The front pulley of each crawler track turns on a fixed axle, and that axle is yours. We build 80 a year.

Measure from the hull wall's outer face, z = 0. An M5 × 16 bolt comes through a slot in the wall, under a lip 2.2 mm thick. Its head is trapped in the slot and cannot be reached, so the axle itself must be turned from outside to clamp or to slide.

Stacked on the axle:
- a distance ring 15 × 18 × 1 from z = 3 to 4, pressed inward by the clamped stack
- a tension bush with a 10 mm bore, 1 mm off the centre of its 15 mm outside, on which the distance ring sits, z = 3.3 to 42
- an M10 × 1 nut, 5 mm high, z = 42 to 47.

A plastic side plate lies against the axle's end at z = 51.5 and is held there by an M4 screw, 8 mm of which enters the axle. The belt pulls with up to 606 N at z = 29. Spray reaches it.

Take the side plate as no help at all, and the axle is a cantilever: 606 N × 26 mm at the root. With the M5 thread inside it, the 10 mm section there has 91 mm³ of section modulus, so it sees 173 MPa. That is comfortable for 7075, which I turn from bar. Bare, it would pit in the spray against the stainless bolt and nut, and its threads could seize, so I have it anodised, 10 µm thick, once the threads are cut. That adds 0.01 mm to the 9.96 mm shank, which still slides into the bush. It also takes 0.02 mm of play from each thread, measured at the pitch diameter; I cut the M10 × 1 to 6g, as the screws are, which leaves at least 0.022 mm for it.

A collar 21 mm across and 3 mm high stands on the wall. It spreads the clamping force over the slot's lips and gives the distance ring its seat. The M5 thread is 16 mm deep, enough for the 13.8 mm of bolt that gets past the lip.

The M10 × 1 thread runs from z = 40.5 to 47.5, so it begins under the bush and the nut can always tighten. Beyond it the last 4 mm are a hexagon, 7 mm across flats, for the spanner that clamps the axle. Its corners measure 8.1 mm, so the nut passes over them. The end has an M4 thread, 10 mm deep, for the side plate's screw.

The part in OpenSCAD (millimetres):

```openscad
// Idler axle. z = 0 is the chassis wall. Turned by its hexagon, it clamps itself on the bolt in the wall's T-slot.
// Its sizes are those before anodising, 0.01 thick

$fn = 96;
eps = 0.01;

PITCH = [[2, 0.4], [2.5, 0.45], [3, 0.5], [4, 0.7], [5, 0.8], [6, 1], [8, 1.25]];  // ISO coarse threads
BELT_IN = 107;
HALF_W = 103;
WIDTH = 325;
PLATE_T = 8;
PLATE_IN = WIDTH / 2 - PLATE_T;
AXLE_D = 10;
AXLE_COLLAR = 21;
AXLE_HEX = [7, 4];
AXLE_THREAD = 7;
SHIM = [18, 1];

// Plain hole, sunk from z = 0 downwards.
module drill(d, depth) {
    translate([0, 0, -depth])
        cylinder(d = d, h = depth + eps);
}

// Blind thread, drilled two pitches deeper.
module tap(size, depth) {
    pitch = lookup(size, PITCH);
    drill(size, depth);
    drill(size - pitch, depth + 2 * pitch);
}

module hexagon(across_flats) {
    circle(r = across_flats / 2 / cos(30), $fn = 6);
}

AXLE_L = PLATE_IN - HALF_W;

r = AXLE_D / 2;
collar = BELT_IN - SHIM[1] - HALF_W;
flats = AXLE_HEX[0];
high = AXLE_HEX[1];
end = AXLE_L - high;
chamfer = 0.6;

difference() {
    union() {
        rotate_extrude()
            polygon([
                [0, 0],
                [AXLE_COLLAR / 2, 0],
                [AXLE_COLLAR / 2, collar],
                [r - 0.02, collar],
                [r - 0.02, end - AXLE_THREAD - 1.5],
                [r - 0.7, end - AXLE_THREAD - 1.5],
                [r - 0.7, end - AXLE_THREAD],
                [r, end - AXLE_THREAD],
                [r, end - chamfer],
                [r - chamfer, end],
                [0, end]
            ]);
        translate([0, 0, end - 1])
            linear_extrude(high + 1)
                hexagon(flats);
    }
    mirror([0, 0, 1])
        tap(5, 16);
    translate([0, 0, AXLE_L])
        tap(4, 10);
}
```
